Housing for a 25 W LED lamp on an underwater vehicle, in a flooded plastic cup.

Datum: the lamp's axis and the flat back face.

- Bolts to a plastic wall 1.6 mm thick with two M3 × 6 screws from behind, 9.5 mm either side of the axis.
- A cable socket, M8 × 1 with 6 mm of thread, enters from behind, 6.5 mm off the axis and square to the screws. It seals on the back face.
- Inside, from the back: LED board, 21 across and 1.5 thick, with its light source in the middle 8 mm and a notch over the socket for the wires; reflector, 21.9 across and 7 high; glass disc, 25 × 3, sealed at its rim.
- A ring with an M30 × 1 internal thread holds the glass.
- Room: a cup 32.5 mm across and 22 deep.
- Pressure 1.5 MPa at test, fresh and salt water.
- 3,000 a year.

The lamp has to lose 25 W and keep out 1.5 MPa, so the body is 6061-T6, turned and hard anodised. The plastic wall covers most of the back, so heat leaves by the flank. The light source is 8 mm across, so from the middle of the 8 mm floor to the flank the drop is about 25 / (4π × 167 × 0.008) × (1 + 2 ln(15 / 4)) = 5.4 K; how well the narrow cup's water carries it off is to be tested.

The floor is 8 mm thick because of what enters it. The two M3 holes must stay blind, and their drill points stop about 1 mm short of the inside. The M8 socket gets thread over its whole length.

The bore is 22 mm for board and reflector. It steps out to a 25.1 mm seat for the glass, and then to a 2 mm long gland for an O-ring round the rim. Overall length is 19.5 mm, level with the glass. The M30 × 1 thread covers the front 6.5 mm and ends in a relief groove. Beside the glass's seat 1.8 mm of wall is left under the thread, at 1.5 × 14.4 / 1.8 = 12 MPa.

CAD program (CadQuery, mm):

```python
"""Lamp body."""

import math
import cadquery as cq

SIDES = (1, -1)
LAMP_SCREW_R = 9.5
LAMP_SOCKET_R = 6.5
FACE_GROOVE = (2, 1.15)
GLAND_D = 8
LAMP_D, LAMP_L, LAMP_FLOOR, LAMP_BORE, LAMP_THREAD = 30, 19.5, 8, 22, 6.5  # M30 x 1
LAMP_GLASS_D = 25
LAMP_GLASS_T = 3


def tan(degrees):
    return math.tan(math.radians(degrees))


def turned(points):
    """A round piece about Z, from the points (radius, z) of its half section."""
    return cq.Workplane("XZ").polyline(points).close().revolve(360, (0, 0, 0), (0, 1, 0))


def drilled(d, depth, tap, tap_depth):
    """What a drill leaves: a hole to its full diameter's depth, with the drill's point. Threads are plain, at their major diameter."""
    r, major = d / 2, tap / 2
    return turned([(0, -0.5), (major, -0.5), (major, tap_depth), (r, tap_depth), (r, depth), (0, depth + r / tan(59))])


def lamp_body_contours():
    r, seat_z, relief = LAMP_D / 2, LAMP_L - LAMP_GLASS_T, LAMP_L - LAMP_THREAD
    gland = LAMP_GLASS_D / 2 + FACE_GROOVE[1]
    outside = [(r - 0.4, LAMP_L), (r, LAMP_L - 0.4), (r, relief), (r - 0.7, relief), (r - 0.7, relief - 2), (r, relief - 2), (r, 0)]
    return outside, [(gland, LAMP_L), (gland, LAMP_L - 2), (LAMP_GLASS_D / 2 + 0.05, LAMP_L - 2), (LAMP_GLASS_D / 2 + 0.05, seat_z), (LAMP_BORE / 2, seat_z), (LAMP_BORE / 2, LAMP_FLOOR), (0, LAMP_FLOOR), (0, 0)]


outside, inside = lamp_body_contours()
lamp = turned([*outside, *inside[::-1]])

# M8 x 1, right through the floor
lamp = lamp.cut(cq.Workplane("XY").center(LAMP_SOCKET_R, 0).circle(GLAND_D / 2).extrude(LAMP_FLOOR + 2))

for s in SIDES:
    lamp = lamp.cut(drilled(2.5, 6.3, tap=3, tap_depth=5.3).translate((0, s * LAMP_SCREW_R, 0)))

result = lamp
```
